Crews lift one end of a cleaning robot by a handle on top of its brush beam, often with gloves on.
- Load: 215 N upward at the grip.
- Two M5 screws come up through the beam, 128 mm apart, and reach 8 mm into the handle's ends.
- A turned foot, 8 mm high and bored 10.1 mm, is welded round each end. The ends stop 0.5 mm above the beam, and the legs must be straight through the feet.
- Room for a gloved hand: at least 35 mm under the grip and 110 mm between the legs.
- Rain, sun and wash water; no sharp edges.
- 600 a year.

A single bent rod gives legs and grip without a joint where the hand goes. The feet call for 10 mm rod, which also leaves 2.5 mm of wall round the M5 threads.

Taken as a simple beam with the load in the middle, the grip sees 215 × 128 / 4 = 6,900 N mm, or 70 MPa on 10 mm rod. Stainless 304 yields above 200 MPa, bends cold and welds to the feet.

The grip's centre line is 42 mm above the rod's ends. With the 0.5 mm gap below them, 37.5 mm stays free under the grip, and 118 mm between the legs. Both bends have a 15 mm radius on the centre line, so one tool makes them, and 27 mm of each leg stays straight for the foot. The ends are tapped 11 mm deep after welding, so that heat can't spoil the threads.

The model, in build123d:

```python
"""Beam handle."""

from functools import cache
from build123d import *

PITCH = {3: 0.5, 4: 0.7, 5: 0.8, 6: 1, 8: 1.25}
HANDLE_D, HANDLE_R = 10, 15
HANDLE_TAP = 11
BEAM_HANDLE_Z, BEAM_HANDLE_H = 64, 42


def drill_depth(size, depth):
    return round(depth + 3 * PITCH[size], 1)


def drilled(d, depth):
    """A blind hole with the drill's point, from the origin toward -z."""
    with BuildPart() as hole:
        with BuildSketch(Plane.XZ):
            Polygon((0, 0), (d / 2, 0), (d / 2, -depth), (0, -depth - 0.3 * d), align=None)
        revolve(axis=Axis.Z)
    return hole.part


@cache
def tapped(size, depth):
    with BuildPart() as hole:
        add(drilled(size - PITCH[size], drill_depth(size, depth)))
        disc(size, -depth, 0)
    return hole.part


def facing(point, way, x=None):
    """A place whose z points along way."""
    return Plane(origin=point, x_dir=x or ((0, 1, 0) if way[0] else (1, 0, 0)), z_dir=way).location


DOWN = (0, 0, -1)


def taps(places, size, depth):
    with Locations(*places):
        add(tapped(size, depth), mode=Mode.SUBTRACT)


def disc(d, z0, z1, at=(0, 0), mode=Mode.ADD):
    with Locations((*at, (z0 + z1) / 2)):
        Cylinder(d / 2, abs(z1 - z0), mode=mode)


half = BEAM_HANDLE_Z
corners = [(0, BEAM_HANDLE_H)]

with BuildPart() as handle:
    with BuildLine() as path:
        leg = [(0, 0), *corners]
        FilletPolyline(*[(-half, y, z) for y, z in leg], *[(half, y, z) for y, z in leg[::-1]], radius=HANDLE_R)
    with BuildSketch():
        with Locations((-half, 0)):
            Circle(HANDLE_D / 2)
    sweep(path=path.line)
    taps([facing((s * half, 0, 0), DOWN) for s in (1, -1)], 5, HANDLE_TAP)

result = handle.part
```
